Customers bolt their grippers to this part, and it turns with the robot's last axis.

On the robot side it meets a gearbox output with an 80 mm face, a 25 mm pilot 4 mm high, and six M8 threads on a 46 mm circle. On the tool side it must offer the ISO 9409-1 pattern: six M8 on a 100 mm circle, a 63 H7 centring bore and an 8 H7 pin hole on the same circle. The two faces are 25 mm apart.

For zeroing, it also carries an 8 mm reference pin, 14 mm long, pointing outward. The pin stands 8 mm from the gearbox face, and its top lies at a radius of 60 mm. Seen from the tool side, it sits 60° clockwise from the 8 H7 pin hole. A gauge passes at 61 mm.

Tools weigh up to 50 kg and are changed often. Peak loads are 245 N m of twist and 500 N m of bending. Plan for 800 a year.

A plain disc 25 mm thick fills the gap. It is 118 mm across, so the reference pin stands 1 mm proud and the body keeps 2 mm from the gauge.

The gearbox screws lie inside the tool's centring bore. I sink the 63 mm bore 15 mm deep, which hides their 8 mm heads and leaves 7 mm for a tool's spigot. That leaves a 10 mm floor with the 25 mm pilot hole.

The small circle makes these screws the critical joint. Twist asks 245 / 0.023 / 6 = 1.8 kN of each by friction. Bending pulls the worst one with 4 × 500 / (6 × 0.046) = 7.2 kN. M8 of grade 12.9 clamps with about 29 kN.

The tool threads are used again and again, so I choose heat-treated 42CrMo4 over aluminium and cut them 14 mm deep. The reference pin's radial hole lies midway between two of them. The disc is turned from bar, then drilled.

The model, in CadQuery:

```python
"""Tool flange."""

import cadquery as cq

LEAD = 0.5  # lead-in chamfer of seats, spigots and shaft ends
PITCH = 1.25
TAP_DRILL = 8 - PITCH
CLEAR = 9  # ISO 273 medium

FLANGE_OUT = 185
A6_OUT, A6_PILOT = 24, 25
A6_CARRIER_CIRCLE, A6_CARRIER_COUNT = 46, 6
A6_X = -136
A6_NOTCH_Z = 8
A6_NOTCH_R = 60
A6_NOTCH_ANGLE = 30 - 90
NOTCH_PIN_D, NOTCH_PIN_DEPTH = 8, 15

# ISO 9409-1-100-6-M8
FLANGE_D = 118
LENGTH = FLANGE_OUT + A6_X - A6_OUT
SPIGOT_D, FLOOR = 63, 10
TOOL_CIRCLE, TOOL_COUNT, TOOL_D, TOOL_THREAD = 100, 6, 8, 14
TOOL_PIN = (50, 0)

# half section (radius, z), with a lead-in on every edge that stands out
outside, pilot, spigot = FLANGE_D / 2, A6_PILOT / 2, SPIGOT_D / 2
section = [
    (outside - LEAD, 0),
    (outside, LEAD),
    (outside, LENGTH - LEAD),
    (outside - LEAD, LENGTH),
    (spigot + LEAD, LENGTH),
    (spigot, LENGTH - LEAD),
    (spigot, FLOOR),
    (pilot + LEAD, FLOOR),
    (pilot, FLOOR - LEAD),
    (pilot, LEAD),
    (pilot + LEAD, 0),
]
part = cq.Workplane("XZ").polyline(section).close().revolve(360, (0, 0), (0, 1))

# carrier holes
part = (
    part.copyWorkplane(cq.Workplane("XY", origin=(0, 0, FLOOR)))
    .polarArray(A6_CARRIER_CIRCLE / 2, 180 / A6_CARRIER_COUNT, 360, A6_CARRIER_COUNT)
    .hole(CLEAR, FLOOR + 1)
)

# tool threads and pin hole
part = (
    part.copyWorkplane(cq.Workplane("XY", origin=(0, 0, LENGTH)))
    .polarArray(TOOL_CIRCLE / 2, 180 / TOOL_COUNT, 360, TOOL_COUNT)
    .hole(TAP_DRILL, TOOL_THREAD + 3 * PITCH)
    .polarArray(TOOL_CIRCLE / 2, 180 / TOOL_COUNT, 360, TOOL_COUNT)
    .hole(TOOL_D, TOOL_THREAD)
    .pushPoints([TOOL_PIN])
    .hole(8, 10)
)

# A6 notch pin hole, ending in the drill's cone
bottom = A6_NOTCH_R - NOTCH_PIN_DEPTH
notch_hole = (
    cq.Workplane("XY", origin=(0, 0, A6_NOTCH_Z))
    .polyline([
        (bottom - 0.3 * NOTCH_PIN_D, 0),
        (A6_NOTCH_R, 0),
        (A6_NOTCH_R, NOTCH_PIN_D / 2),
        (bottom, NOTCH_PIN_D / 2),
    ])
    .close()
    .revolve(360, (0, 0), (1, 0))
    .rotate((0, 0, 0), (0, 0, 1), A6_NOTCH_ANGLE)
)

result = part.cut(notch_hole)
```
